- Forms the top of a trolley's push handle and carries two buttons.
- Datum: mid-width, in the joint plane with the lower shell; y rearward from the cabinet's centre, z up.
- Lower shell: 420 mm wide, rear edge at y = 312, rear corners R60. Its hand opening is 270 mm wide, from y = 236 to 274, with R16 corners. The two are bonded.
- Front: meets the cabinet at y = 156, where the rim is 42 mm high and rises rearward at 20.5 degrees.
- Support: two 10 mm plates at x = ±150, top edges at z = 52.5, from y = 206 to 304.
- Buttons on top: 22 mm stop at (178, 220), 16 mm release at (176, 266).
- Load: 500 N down at mid-grip.
- Indoor use, wiped with disinfectant; 200 a year.

This is a visible, hand-held cover with a compound outline, so it is injection moulded in flame-retardant PC-ABS. It opens downward and toward the cabinet. The hollow runs out 1 mm past the front, to y = 155 at the joint: ended at y = 156 like the shell, it would leave a skin of up to 0.004 mm there, which can't be moulded. Walls and hand opening have 1 degree of draft along z, and both button holes face the same way, so the tool needs no slides.

The wall is 3.5 mm. It puts the underside of the top at z = 52.5, resting on the two plates. Between them the grip spans 300 mm, and 500 N bends it with 500 × 0.3 / 4 = 37.5 Nm. The grip is 38 mm wide and 56 mm high. Even without the lower shell, its stress is about 37,500 × 34 / 161,000 = 8 MPa.

The outer edges of the flat top are rounded by 9 mm for the hand. The upper edge of the hand opening is rounded by 3 mm, since a square one would press into the fingers just where they close over it. The 3.5 mm wall allows that: 3.7 mm is left between the rounding and the hollow's corner. The top falls toward the front to meet the cabinet's sloping rim. The button holes are 22.4 and 16.3 mm.

CAD program (CadQuery, mm):

```python
"""Upper handle shell. Here z is measured from the floor: the joint plane with the lower shell is at z = 1090."""

import math
import cadquery as cq

DRAFT = 1
WIDTH = 420
DEPTH = 430
CORNER = 60
STRAIGHT = DEPTH / 2 - CORNER  # the sides are flat so far to either side of the middle
RIM, RIM_KNEE, RIM_SLOPE = 1022, -140, 20.5  # in front; where it begins to rise; its rise
RIM_REAR = RIM + (STRAIGHT - RIM_KNEE) * math.tan(math.radians(RIM_SLOPE))
SEAM = 1
HANDLE_REAR, HANDLE_TOP, HANDLE_UNDER, HANDLE_WALL, GRIP_SLOT = 312, 1146, 1090, 3.5, (270, 236, 274)
GRIP_ROUND = 3  # of the hand opening's upper edge, where the fingers close over it
STOP_AT = (178, 220)
RELEASE_AT = (176, 266)


def slab(x0, x1, y0, y1, r, z):
    """A rectangle by its sides; r rounds all corners."""
    return (
        cq.Sketch()
        .rect(x1 - x0, y1 - y0)
        .vertices()
        .fillet(r)
        .moved(cq.Location(cq.Vector((x0 + x1) / 2, (y0 + y1) / 2, z)))
    )


def lean(height, draft=DRAFT):
    """How far a drafted wall moves over a height."""
    return height * math.tan(math.radians(draft))


def cabinet_plan(less, z, rear):
    return slab(less - WIDTH / 2, WIDTH / 2 - less, less - DEPTH / 2, rear - less, CORNER - less, z)


def grip_plan(more, z):
    slot_w, slot_front, slot_rear = GRIP_SLOT
    return slab(-slot_w / 2 - more, slot_w / 2 + more, slot_front - more, slot_rear + more, 16 + more, z)


def handle_body(less=0.0):
    """The upper shell of the handle, open toward the cabinet."""
    front = STRAIGHT + SEAM - bool(less)  # the hollow runs out past the front
    draft = lean(HANDLE_TOP - HANDLE_UNDER)
    knee = STRAIGHT + (HANDLE_TOP - RIM_REAR) / math.tan(math.radians(RIM_SLOPE))
    side = (
        cq.Workplane("YZ")
        .polyline([
            (front, HANDLE_UNDER),
            (DEPTH, HANDLE_UNDER),
            (DEPTH, HANDLE_TOP + 1 - less),
            (knee + 3, HANDLE_TOP + 1 - less),
            (front + lean(RIM_REAR - less - HANDLE_UNDER), RIM_REAR - 1.18 * less),
        ])
        .close()
        .extrude(WIDTH, both=True)
    )
    grip = (
        cq.Workplane("XY")
        .placeSketch(grip_plan(less, HANDLE_UNDER), grip_plan(less + draft, HANDLE_TOP))
        .loft(ruled=True)
    )
    return (
        cq.Workplane("XY")
        .placeSketch(
            cabinet_plan(less, HANDLE_UNDER, HANDLE_REAR),
            cabinet_plan(less + draft, HANDLE_TOP - less, HANDLE_REAR),
        )
        .loft(ruled=True)
        .faces(">Z")
        .edges()
        .fillet(9 - less)
        .intersect(side)
        .cut(grip)
    )


BUTTON_M = 16

slot_w, slot_front, slot_rear = GRIP_SLOT
grip_edge = cq.selectors.BoxSelector(
    (-slot_w / 2 - 5, slot_front - 5, HANDLE_TOP - 1),
    (slot_w / 2 + 5, slot_rear + 5, HANDLE_TOP + 1),
)
top = cq.Workplane("XY", origin=(0, 0, HANDLE_TOP))

handle = (
    handle_body()
    .faces(">Z")
    .edges(grip_edge)
    .fillet(GRIP_ROUND)
    .cut(handle_body(HANDLE_WALL))
    .cut(top.center(*STOP_AT).circle(22.4 / 2).extrude(-HANDLE_WALL))
    .cut(top.center(*RELEASE_AT).circle((BUTTON_M + 0.3) / 2).extrude(-HANDLE_WALL))
)

result = handle
```
